Staff want to look into a centrifuge chamber from above without being able to open it. The housing's top plate is aluminium and has a round opening of 350 mm; six M4 threads lie in its underside on a radius of 188 mm. The pane goes in from below, inside a drum whose groove leaves 440 mm of free diameter, and the bottle caps need everything lower than 20 mm under the plate: they hang 35 mm under it, and rise 15 mm when the loader lifts a bucket off its pins. The worst it meets is a loose 7 g cap at up to 20 m/s, besides splashes, wiping and air some 20 °C warmer than the room. Production is 20 a year.

A cap of 7 g at 20 m/s carries 1.4 J. Glass or acrylic might crack under it, while polycarbonate gives and stays whole, so I use a 6 mm polycarbonate sheet.

The pane is a plain disc of 400 mm. It overlaps the opening by 25 mm all round, and because it lies under the plate, anything thrown up presses it against the metal instead of pulling on the screws. It takes 6 of the 20 mm over the raised caps, which leaves 14 mm.

The six holes are 4.5 mm for M4, 12 mm in from the edge. Polycarbonate grows more than aluminium: over 188 mm and 20 °C the difference is about 0.16 mm, and the holes have 0.25 mm to spare on each side.

It is drilled and routed from sheet, with no forming.

The model, in FreeCAD:

```python
"""Window lid."""

from math import cos, radians, sin

import FreeCAD as App
import Part
from FreeCAD import Vector


def polar(r, angle, centre=(0, 0)):
    return centre[0] + r * cos(radians(angle)), centre[1] + r * sin(radians(angle))


def ring(r, count, start=0, centre=(0, 0)):
    return [polar(r, start + 360 * k / count, centre) for k in range(count)]


CLEARANCE = {2: 2.4, 2.5: 2.9, 3: 3.4, 4: 4.5, 5: 5.5, 6: 6.6, 8: 9}  # ISO 273 medium
LID_D, LID_T, LID_SCREWS = 400, 6, ring(188, 6)

lid = Part.makeCylinder(LID_D / 2, LID_T)
holes = [Part.makeCylinder(CLEARANCE[4] / 2, LID_T, Vector(x, y, 0)) for x, y in LID_SCREWS]

result = lid.cut(holes)
Part.show(result)
```
